The far end of a slider's 52 mm wide base needs a bracket for the screw's last bearing and the end stop, 6,000 a year. Across and up from the base's underside, the end face has M3 threads at (±20.5, 8.5) and 3 mm dowels, 3 mm proud, at (±7.75, 5.25); the shaft is at (0, 25). The base's channel is 40.4 mm wide, with its floor at 10 and its walls up to 21.3. Going inwards from that face, a 6 x 15 x 5 bearing lies from 10 to 15 mm and must be free to shift, and a 16 mm buffer, 10 mm long with a 17 mm bead, ends at 30, where an overrun hits it with 1 kN; carriage parts pass 12.3 mm either side of the shaft. It also carries side covers at height 37.8 (M3 at 15, ±13), which are notched to 14 mm in and up to 27, and at the top to 9.5 mm in and ±9.2 across, a dust strip at 40 (M3 at 4.5, ±4.5), and outside an end cover on M2.5 screws at (±16, 25), seated 7.5 mm out.

The shape is a plate with a tube, which die-casts well in A380, parted at the face toward the base. A 22 mm tube reaches 24 mm into the channel and still leaves 1.3 mm to the carriage parts beside it. Its tip holds the buffer. The bearing's seat is bored from outside, 22 mm deep, so the bearing goes in last and has 2 mm to shift before it meets the lip.

Bearing seat and dowel holes are cut in the same set-up, because the dowels alone put the shaft on its axis. One hole is round and the other a slot. A slab above the tube takes side covers and strip, and two ears fill the covers' notches.

The plate is 5 mm thick. The buffer pushes well above the two M3 screws; prying about the lower edge, 1 kN puts about 1.9 kN on each, so this joint has to be tested.

CAD program (FreeCAD, mm):

```python
"""Front bracket.

x runs outwards, to the front, and the base's end face is at x = 520; y runs across and z up from the base's underside."""

import math

import FreeCAD as App
import Part
from FreeCAD import Vector

AXIS_Z = 25  # height of the screw
BASE_L, BASE_W, BASE_H = 520, 52, 20.5
PITCH = {2: 0.4, 2.5: 0.45, 3: 0.5, 4: 0.7}
CLEAR = {2: 2.2, 2.5: 2.7, 3: 3.4}
LEDGE_H = 0.8
BRACKET_SCREWS = ((-20.5, 8.5), (20.5, 8.5))
DOWELS = ((-7.75, 5.25), (7.75, 5.25))
DOWEL_D = 3
DOWEL_PLAY = 0.03
DOWEL_SLOT = 0.5
TOP_Z = 40
COVER_TOP_Y = 23.8
LIP_Z = 37.8
COVER_SCREW_X, COVER_SCREW_Y = 15, 13
EAR_NOTCH_L, EAR_NOTCH_Z = 14, 27
CLAMP_X = 4.5
CLAMP_SCREW_Y = 4.5
CLAMP_SCREW_DEPTH = 4.5
FRONT = (6, 15, 5)
BUFFER_D = 16
BUFFER_SEAT = 4
GROOVE_D = 17.2
GROOVE_W = 1.5
STOCK = 0.4  # left on faces that are machined
NOSE_DRAFT = 1.2
PIN_DRAFT = 2.8
CAST_R = 1
MOTOR_FOOT_Z = 0.3
NOSE_L = 19
SLAB_Y = 16.8
SLAB_Z = 32
PAD_END_X, STRIP_PAD_Y, PAD_CORNER_R = 8.7, 8.3, 1.5
WELL_DEPTH = 2
WELL_FLOOR = 1.5
FRONT_L = 11
FRONT_WALL = 1.7
FRONT_R = 5
BRACKET_T, BRACKET_TUBE_D, BRACKET_TUBE_L, BRACKET_SEAT_X, BRACKET_LIP_D = 5, 22, 24, 503, 12
FRONT_SCREWS, FRONT_BOSS_D = ((-16, 25), (16, 25)), 6  # M2.5
FRONT_BOSS_X = BASE_L + FRONT_L - WELL_DEPTH - WELL_FLOOR
EAR_Y, EAR_PLAY = (19, 25.4), 0.4  # inner and outer face; gap above and below
UP = Vector(0, 0, 1)


def tan(degrees):
    return math.tan(math.radians(degrees))


def facing(way, x, spots=((0, AXIS_Z),)):
    """Places on the cross-section at x, with their z pointing to the front (1) or the rear (-1)."""
    return [(Vector(x, y, z), Vector(way, 0, 0)) for y, z in spots]


def core_depth(size, depth):
    """How deep the tap drill goes under a thread of that depth."""
    return depth + 1.6 * PITCH[size]


def bore(places, d, depth):
    return [Part.makeCylinder(d / 2, depth, p, -z) for p, z in places]


def tapped(places, size, depth):
    return bore(places, size, depth) + bore(places, size - PITCH[size], core_depth(size, depth))


def lead_in(places, d, width=0.3):
    return [Part.makeCone(d / 2 + width, d / 2, width, p, -z) for p, z in places]


def boss(places, d, height, draft):
    """A round boss, or a cored hole, that narrows along z."""
    return [Part.makeCone(d / 2, d / 2 - height * tan(draft), height, p, z) for p, z in places]


def section(x, arcs, inset=0):
    """A closed outline at x: arcs (y, z, radius, from, to), counterclockwise, with straight lines between them."""
    pieces = []
    for y, z, r, start, end in arcs:
        r -= inset
        pieces.append([Vector(x, y + r * math.cos(a), z + r * math.sin(a)) for a in (start, (start + end) / 2, end)])
    edges = []
    for piece, following in zip(pieces, pieces[1:] + pieces[:1]):
        edges.append(Part.Arc(*piece).toShape())
        if piece[2].distanceToPoint(following[0]) > 1e-6:
            edges.append(Part.LineSegment(piece[2], following[0]).toShape())
    return Part.Wire(edges)


def drafted(x, arcs, length, draft):
    """The outline drawn out from x by length (to the rear if negative), narrowing with the draft."""
    ends = [section(x, arcs), section(x + length, arcs, abs(length) * tan(draft))]
    return Part.makeLoft(ends, True, True)


def rounded_rectangle(y0, y1, z0, z1, r):
    q = math.pi / 2
    return [
        (y1 - r, z0 + r, r, -q, 0),
        (y1 - r, z1 - r, r, 0, q),
        (y0 + r, z1 - r, r, q, 2 * q),
        (y0 + r, z0 + r, r, 2 * q, 3 * q),
    ]


def nose_slab():
    """The slab that carries the side covers and the pad that carries the strip, as cast."""
    top = LIP_Z + STOCK + NOSE_L * tan(NOSE_DRAFT) / 2
    pad_y = STRIP_PAD_Y + STOCK
    slab = drafted(BASE_L, rounded_rectangle(-SLAB_Y, SLAB_Y, SLAB_Z, top, 1), -NOSE_L, NOSE_DRAFT)
    pad = drafted(BASE_L, rounded_rectangle(-pad_y, pad_y, SLAB_Z, TOP_Z + STOCK, 1), -(PAD_END_X + STOCK), NOSE_DRAFT)
    return slab.fuse(pad).removeSplitter()


def machine_nose_top():
    """Mills the seats of the side covers and the strip, and taps them."""
    x, far = BASE_L, BASE_L - 2 * NOSE_L
    r, y, w = PAD_CORNER_R, STRIP_PAD_Y, BASE_W / 2
    k = r * math.sqrt(0.5)

    def corner(s):
        return Part.Arc(
            Vector(x, s * (y + r), LIP_Z),
            Vector(x - r + k, s * (y + r - k), LIP_Z),
            Vector(x - r, s * y, LIP_Z),
        ).toShape()

    pad = Part.makePolygon([Vector(a, b, LIP_Z) for a, b in (
        (x - r, -y), (x - PAD_END_X, -y), (x - PAD_END_X, y), (x - r, y))])
    rim = Part.makePolygon([Vector(a, b, LIP_Z) for a, b in (
        (x, y + r), (x, w), (far, w), (far, -w), (x, -w), (x, -y - r))])
    seat = Part.Face(Part.Wire(pad.Edges + [corner(1)] + rim.Edges + [corner(-1)]))
    return [
        seat.extrude(Vector(0, 0, TOP_Z - LIP_Z + 1)),
        Part.makeBox(2 * NOSE_L, BASE_W, 1, Vector(far, -w, TOP_Z)),
        *bore([(Vector(x - COVER_SCREW_X, s * COVER_SCREW_Y, LIP_Z), UP) for s in (-1, 1)], 3, LIP_Z - SLAB_Z + 0.5),
        *tapped([(Vector(x - CLAMP_X, s * CLAMP_SCREW_Y, TOP_Z), UP) for s in (-1, 1)], 3, CLAMP_SCREW_DEPTH),
    ]


def machine_buffer_seat(x, way):
    return [
        *bore(facing(way, x), BUFFER_D, BUFFER_SEAT),
        *bore(facing(way, x - way * (BUFFER_SEAT - GROOVE_W)), GROOVE_D, GROOVE_W),
        *lead_in(facing(way, x), BUFFER_D),
    ]


def machine_dowel_seats(x, way, depth):
    """A hole and a slot in the joint face at x, which faces that way."""
    d = DOWEL_D + DOWEL_PLAY
    y, z = DOWELS[1]
    q = math.pi / 2
    slot = section(x, [(y + DOWEL_SLOT / 2, z, d / 2, -q, q), (y - DOWEL_SLOT / 2, z, d / 2, q, 3 * q)])
    return [
        *bore(facing(way, x, DOWELS[:1]), d, depth),
        Part.Face(slot).extrude(Vector(-way * depth, 0, 0)),
        *lead_in(facing(way, x, DOWELS), d, 0.5),
    ]


def front_outline(inset=0):
    """The section of the far end: that of the base with its side covers."""
    foot, waist, top = (BASE_W / 2 - inset, MOTOR_FOOT_Z + inset), (BASE_W / 2 - inset, BASE_H), (COVER_TOP_Y - 0.85 * inset, TOP_Z - inset)
    r = max(FRONT_R - inset, 1)
    # the side curves in from the waist to the top
    dy, dz = waist[0] - top[0], top[1] - waist[1]
    side_r = (dy**2 + dz**2) / (2 * dy)
    side_y = waist[0] - side_r
    turn = math.asin((dz - r) / (side_r - r))
    top_y = side_y + (side_r - r) * math.cos(turn)
    q = math.pi / 2
    return [
        (foot[0] - r, foot[1] + r, r, -q, 0),
        (side_y, waist[1], side_r, 0, turn),
        (top_y, top[1] - r, r, turn, q),
        (-top_y, top[1] - r, r, q, 2 * q - turn),
        (-side_y, waist[1], side_r, 2 * q - turn, 2 * q),
        (-foot[0] + r, foot[1] + r, r, 2 * q, 3 * q),
    ]


def bracket_casting():
    """The front bracket as it leaves the die, which parts at the face toward the base."""
    back, tip, seat = BASE_L + BRACKET_T, BASE_L - BRACKET_TUBE_L, BRACKET_SEAT_X + STOCK
    ear_z = (BASE_H + LEDGE_H + EAR_PLAY, EAR_NOTCH_Z - EAR_PLAY)
    casting = drafted(BASE_L, front_outline(FRONT_WALL + 0.3), BRACKET_T, PIN_DRAFT)
    casting = casting.fuse([
        *boss(facing(1, back, FRONT_SCREWS), FRONT_BOSS_D, FRONT_BOSS_X - back, PIN_DRAFT),
        *boss(facing(-1, BASE_L), BRACKET_TUBE_D, BRACKET_TUBE_L, NOSE_DRAFT),
    ]).removeSplitter()
    casting = casting.fuse(nose_slab()).removeSplitter()
    under = [
        e for e in casting.Edges
        if SLAB_Z <= e.CenterOfMass.z <= SLAB_Z + 0.5
        and 1 < abs(e.CenterOfMass.y) < BRACKET_TUBE_D / 2
        and e.Length > NOSE_L - 1
    ]
    casting = casting.makeFillet(CAST_R, under)  # where the slab meets the tube
    ears = [  # they fill the side covers' notches
        drafted(BASE_L, rounded_rectangle(y0, y1, *ear_z, 0.6), -(EAR_NOTCH_L - 2 * EAR_PLAY), 1.3)
        for y0, y1 in (EAR_Y, (-EAR_Y[1], -EAR_Y[0]))
    ]
    casting = casting.fuse(ears).removeSplitter()
    return casting.cut(boss(facing(1, tip), BRACKET_LIP_D + 2 * (seat - tip) * tan(3.6), seat - tip, 3.6)[0])


back, tip = BASE_L + BRACKET_T, BASE_L - BRACKET_TUBE_L
bracket = bracket_casting()
for tool in [
    *bore(facing(1, back), FRONT[1], back - BRACKET_SEAT_X),
    *lead_in(facing(1, back), FRONT[1]),
    *bore(facing(1, back, BRACKET_SCREWS), CLEAR[3], BRACKET_T),
    *machine_dowel_seats(BASE_L, -1, BRACKET_T),
    *bore(facing(1, FRONT_BOSS_X, FRONT_SCREWS), 2.5, FRONT_BOSS_X - BASE_L),
    *machine_buffer_seat(tip, -1),
    *machine_nose_top(),
]:
    bracket = bracket.cut(tool)

result = bracket.removeSplitter()
Part.show(result)
```
